A work lamp lights the tunnel at each end of our mine vehicle. Please design the piece that carries it on the frame.

The frame member is a leaning square steel tube, 50 mm across with a 4 mm wall and 8 mm corner radii. The lamp goes in front of the tube's forward face. Measured from the tube's centre line, its axis lies 100 mm outboard, square to the tube. The lamp weighs 0.67 kg and has a flat round foot, 28 mm across, with one M8 thread 14 mm deep in its middle. The screw will be an M8 x 18, put in from behind.

Allow for jolts of 10 g in any direction, and for mud and wet. A bent lamp mount should be easy to straighten in the yard. We need two a year.

At 10 g the lamp pulls with 66 N. A fore-and-aft jolt bends a flat plate most where the tube's corner begins to round away from it, 17 mm from the centre line and 83 mm from the lamp's axis: 5.5 N m.

I use 5 mm S235, laser-cut flat and welded to the tube's forward face. There the tab is about 39 mm wide, so the stress is 5,500 / (39 × 5² / 6), or about 34 MPa. Mild steel is enough, and it can be bent back after a knock.

The root starts 18 mm on the far side of the tube's centre line, so the plate laps most of the face and leaves long edges to weld. From 40 mm there, it narrows to a round end of 18 mm radius about the lamp's hole, a little larger than the foot. The hole is 9 mm, so the lamp can be turned before it is tightened. With 5 mm of plate, 13 mm of the screw enters the 14 mm thread.

The model, in OpenSCAD:

```openscad
// Lamp tab.

$fn = 96;

CLEAR_8 = 9;
LAMP_OUT = 100;
t = 5;
eps = 0.01;

// A flat plate on z = 0 with round holes.
difference() {
    linear_extrude(t)
        hull() {
            polygon([[-18, -20], [LAMP_OUT, 0], [-18, 20]]);
            translate([LAMP_OUT, 0]) circle(18);
        }
    translate([LAMP_OUT, 0, -eps])
        cylinder(d = CLEAR_8, h = t + 2 * eps);
}
```
